We need the cap for the on/off button of a hand-held toy controller. Measure from the top of the switch's plunger at rest, which is 3.4 mm across, moves 0.25 mm and takes 1.6 N. The case has a 9.3 mm round hole above it, on the same axis. The hole's inner end is 1.4 mm above the plunger and its outer end 4.7 mm above. The first 0.5 mm from inside is a lead-in that narrows from 9.8 mm to 9.3 mm.

The cap is dropped into the case from inside before the controller is closed. It must not fall out afterwards, rattle sideways or stick when pressed off centre. A child should find it by touch among smaller buttons. One per set, 100,000 a year.

Pressed off centre, a short cap would tilt and jam. This one is a 9 mm ABS moulding that runs in all of the hole beyond its lead-in, 2.8 mm deep, with about 0.15 mm a side.

A flange 10.8 mm across and 1 mm thick traps it behind the case. At rest the flange sits 0.4 mm below the hole's inner end, so the cap lies on the plunger and the case never preloads the switch. The switch's own 0.25 mm travel is the only stop.

The top stands 1.6 to 1.9 mm proud of the face. It is slightly domed, with a groove round the crown that a finger can feel.

A solid plug 9 mm across would sink as it cooled. Two hollows from below, one round and one ring-shaped, leave walls of about 1 mm under a roof of 1 to 1.6 mm. The wall between them runs from a radius of 1.1 to 2.1 mm, so it lands on the 3.4 mm plunger.

CAD program (build123d, mm):

```python
"""Power key. z = 0 is the top of its flange, 1 mm above the plunger's top at rest; z points out of the case.
KEY_SEAT, KEY_TOP, KEY_FLANGE and TX_BOARD_Z are heights above the controller's back."""

from build123d import *

POWER_D = 9
KEY_SEAT = 25.4
KEY_TOP = 30.3
KEY_FLANGE, KEY_CORE, TACT_HIGH = KEY_SEAT - 0.4, 2.2, 12  # a key runs in the front alone, and only bears on its switch
TX_BOARD_Z = 10.8
TX_BOARD_T = 1.2
d = POWER_D
ring = True

r, core, top, foot = d / 2, KEY_CORE / 2, KEY_TOP - KEY_FLANGE, TX_BOARD_Z + TX_BOARD_T + TACT_HIGH - KEY_FLANGE
roof = top - 1.3
hollow = [(core + 1, foot), (core + 1.06, roof), (r - 1.16, roof), (r - 1.1, foot)] if ring else []
rim = [(r - 0.4, top - 0.1)] + ([(r - 0.85, top), (r - 1, top - 0.25), (r - 1.3, top - 0.25), (r - 1.45, top + 0.05)] if ring else [])
with BuildPart() as cap:
    with BuildSketch(Plane.XZ):
        with BuildLine():
            Polyline((0, top + 0.25), (0, roof), (core - 0.06, roof), (core, foot), *hollow, (r + 0.9, foot), (r + 0.9, 0), (r + 0.02, 0), (r - 0.04, top - 0.5), *rim)
            TangentArc((0, top + 0.25), rim[-1], tangent=(1, 0))
        make_face()
    revolve(axis=Axis.Z)

result = cap.part
```
